At the end of each drone arm a metal pod carries a motor. This cover closes the pod's outer end, houses a lamp and fairs the pod into the motor. Datum: motor axis, x outward, z toward the propeller, in mm.
- Pod: 40 wide, ends at x = 28, back face z = -17.5, motor seat z = 14. Its 2 mm floor passes two 2.9 × 9.5 tapping screws at (22.5, ±5.5) and has a drain hole at (22.5, 0).
- Motor: 84 across, edge bevelled from z = 14 to 17.5. Air enters it through arcs at radius 33 on both sides.
- Motor screws at (19, ±16.8) are reached from behind with a key, through channels in the pod's sides: x = 11 to 27, open from y = ±13.4 outward and from the back up to z = 10.
- Lamp board 18 × 32 × 1 and lens 11 × 29 × 3, upright, centred at z = -5, facing outward. The lamp's leads come through a notch in the pod's end, 9 wide, from z = -10 up.
- Pods fly either way up, in rain, salt and sun. Water must not collect.
- 400 a year.

The cover carries almost no load but has an awkward shape: a block at the end and a thin skirt round the motor. Printing in ASA makes both in one piece, and ASA stands sun.

The block reaches x = 42, flush with the motor's edge. Two 2.3 mm pilot holes take the tapping screws, which bite 7.5 mm after the pod's floor. The lamp board slides down into a pocket that is open at the top until the motor closes it. The lens sits in a recess with 0.4 mm of play, for glue.

The skirt widens from the pod's sides to the motor's round edge. Slots 5 mm wide at radius 33 let air in and water out; on a standing pod, what settles lower, beside the pod, runs off through the pod's screw channels. Two channels leave room for the key.

On a standing pod, water falls through the pod's drain into a level 4 mm hole, which also empties the lamp's room and leads out toward the hull. On a hanging pod this hole would be a fault: its mouth lies in a sloping face, where the lower lip would stand out 2.1 mm and catch rain, which would run into the pod and the lamp's room. There it would lie on the motor, with only a 0.2 mm seam to drain by. So the cap comes in two forms. A hanging pod's cap has no drain, but a notch 4 mm wide through the outer wall at y = 0, from z = 11.5 to the rim. This leaves water a way out 2.5 mm high over the motor's face, and 1.8 mm of wall beside the lens's recess. The model builds the hanging pod's cap; with HANGING set to False it builds the standing pod's.

The model, in build123d:

```python
"""Pod cap."""

import math
from build123d import *

CLEAR = {2: 2.4, 2.5: 2.9, 3: 3.4, 4: 4.5}
POD_END = 28
POD_W = 40
POD_BACK = -17.5
POD_SEAT = 14
MOTOR_SCREWS = [(x, y) for x in (-19, 19) for y in (-16.8, 16.8)]
CHANNEL_Y = 13.4
CAP_SCREWS, CAP_START, CAP_TIP, CAP_RIM = [(22.5, -5.5), (22.5, 5.5)], 15, -28, 16.4
SKIRT_OUTSIDE = [(4, 42, 19.5), (12.6, 40, 40), (15.2, 42, 42), (CAP_RIM, 42, 42)]  # z, half length, half width: the cap's skirt blends the pod into the motor; a bead of sealant along the pod's sides steadies it
SKIRT_INSIDE = [(5.6, 40, 19), (13.4, 38.3, 38.3), (CAP_RIM + 0.6, 41.9, 41.9)]
LENS = (11, 29, 3)
LENS_Z = -5
LAMP_BOARD = (18, 32, 1)
LAMP_X = 33.4
LAMP_FLOOR, DRAIN_D, DRAIN_AT = LENS_Z - LAMP_BOARD[1] / 2, 4, (CAP_SCREWS[0][0], 0)  # a standing pod and its lamp drain through the cap; a hanging pod's cap does without this drain, whose sloping mouth would catch rain
HANGING = True  # False builds the cap for a standing pod
NOTCH_W, NOTCH_Z = 4, 11.5  # a hanging pod and its lamp drain through this notch, over the motor's face
MOTOR_D = 84
BASE_TOP = 23.5
STATOR_Z = 27
STATOR_BORE = 24
BEARING_H = 6
BEARING_Z = (15, 31)
TUBE_TOP = BEARING_Z[1] + BEARING_H
BASE_OUTSIDE = [(MOTOR_D / 2 - 3.5, POD_SEAT), (MOTOR_D / 2, POD_SEAT + 3.5), (MOTOR_D / 2, BASE_TOP), (13.5, BASE_TOP), (13.5, STATOR_Z), (STATOR_BORE / 2 - 0.02, STATOR_Z), (STATOR_BORE / 2 - 0.02, TUBE_TOP - 0.5), (STATOR_BORE / 2 - 0.5, TUBE_TOP)]
INLET = (33, 56)
BASE = (Align.CENTER, Align.CENTER, Align.MIN)
CUT = Mode.SUBTRACT


def outline(points, plane=Plane.XY, r=0, inset=0):
    with BuildSketch(plane) as shape:
        Polygon(*points, align=None)
        if inset:
            offset(amount=-inset, kind=Kind.INTERSECTION)
        if r:
            fillet(shape.vertices(), r)
    return shape.sketch


def prism(points, plane, start, end, r=0, inset=0, mode=Mode.ADD):
    extrude(outline(points, plane.offset(start), r, inset), end - start, dir=plane.z_dir, mode=mode)


def turned(points, axis=Axis.Z, mode=Mode.ADD):
    """Revolves (radius, length) points about the axis, closed along it."""
    closed = [(0, points[0][1])] * bool(points[0][0]) + list(points) + [(0, points[-1][1])] * bool(points[-1][0])
    section = outline(closed, Plane.XZ) if axis == Axis.Z else outline([(a, r) for r, a in closed] if axis == Axis.X else closed)
    revolve(section, axis, mode=mode)


def rod(at, along, d, length, mode=Mode.ADD):
    """A cylinder from a point, or one from each of a list of points."""
    with Locations(*[Plane(p, z_dir=along) for p in (at if isinstance(at, list) else [at])]):
        Cylinder(d / 2, length, align=BASE, mode=mode)


def hole(at, along, d, depth):
    rod(at, along, d, depth, CUT)


def block(x, y, z, r=0, mode=Mode.ADD):
    """A box between three pairs of limits, with rounded upright corners."""
    prism([(x[0], y[0]), (x[1], y[0]), (x[1], y[1]), (x[0], y[1])], Plane.XY, *sorted(z), r, mode=mode)


def both(v):
    return (-v, v)


PX = (1, 0, 0)
NX = (-1, 0, 0)
NY = (0, -1, 0)
NZ = (0, 0, -1)
SIDE = Plane(origin=(0, 0, 0), x_dir=PX, z_dir=NY)  # sketches in x and z; its offsets run toward -y


def oval(z, half_length, half_width):
    with BuildSketch(Plane.XY.offset(z)) as section:
        Ellipse(half_length, half_width)
    return section.sketch


def air_inlets(z, width):
    radius, arc = INLET
    with BuildSketch(Plane.XY.offset(z)) as slots:
        for a in (90, 270):
            SlotArc(CenterArc((0, 0), radius, a - arc / 2, arc, mode=Mode.PRIVATE), width)
    return slots.sketch


half = POD_W / 2
with BuildPart() as skirt:
    loft([oval(*row) for row in SKIRT_OUTSIDE], ruled=True)
    loft([oval(*row) for row in SKIRT_INSIDE], ruled=True, mode=CUT)
    block((-50, POD_END + 0.2), both(half + 0.2), (0, 20), mode=CUT)
    block((POD_END, 50), both(half - 1), (0, 20), mode=CUT)
    extrude(air_inlets(0, 5), POD_SEAT, mode=CUT)  # air and drains for the motor
with BuildPart() as cap:
    prism([(CAP_START, POD_BACK), (POD_END + 0.2, POD_BACK), (POD_END + 0.2, CAP_RIM), (50, CAP_RIM), (50, CAP_TIP), (CAP_START + 5.5, CAP_TIP)], SIDE, -half, half)
    prism([(-half, 20), (-half, -14), (7 - half, CAP_TIP - 1), (half - 7, CAP_TIP - 1), (half, -14), (half, 20)], Plane.YZ, 0, 50, mode=Mode.INTERSECT)
    turned([(MOTOR_D / 2 - 4, CAP_TIP - 0.5), (MOTOR_D / 2 - 1, CAP_TIP + 2.5), (MOTOR_D / 2, CAP_TIP + 8), (MOTOR_D / 2, 20)], mode=Mode.INTERSECT)
    add(skirt.part)
    turned([(BASE_OUTSIDE[0][0] + 0.3, POD_SEAT - 0.2), (MOTOR_D / 2 + 0.5, BASE_OUTSIDE[1][1])], mode=CUT)
    for x, y in MOTOR_SCREWS[2:]:  # a key's way to the motor's screws
        block((x - 10, x + 3.6), (math.copysign(CHANNEL_Y, y), 2 * y), (CAP_TIP, POD_BACK + 1), 3, CUT)
    for x, y in CAP_SCREWS:
        hole((x, y, POD_BACK), NZ, 2.3, 8.2)
    block((POD_END + 0.2, LAMP_X + LAMP_BOARD[2]), both(LAMP_BOARD[0] / 2 + 0.3), (LAMP_FLOOR, POD_SEAT), mode=CUT)
    if HANGING:
        block((LAMP_X, MOTOR_D / 2 + 1), both(NOTCH_W / 2), (NOTCH_Z, CAP_RIM + 1), mode=CUT)
    else:
        hole((LAMP_X - 2, 0, LAMP_FLOOR), NX, DRAIN_D, LAMP_X - CAP_START)
        hole((*DRAIN_AT, POD_BACK), NZ, CLEAR[3], POD_BACK - LAMP_FLOOR)
    block((LAMP_X, LAMP_X + 2.5), both(LENS[0] / 2 - 1), (LENS_Z, POD_SEAT), mode=CUT)
    for x, grow in ((LAMP_X, -2), (MOTOR_D / 2 - LENS[2], 0.4)):
        with BuildSketch(Plane.YZ.offset(x)):
            with Locations((0, LENS_Z)):
                SlotOverall(LENS[1] + grow, LENS[0] + grow, rotation=90)
        extrude(amount=12, mode=CUT)

result = cap.part
```
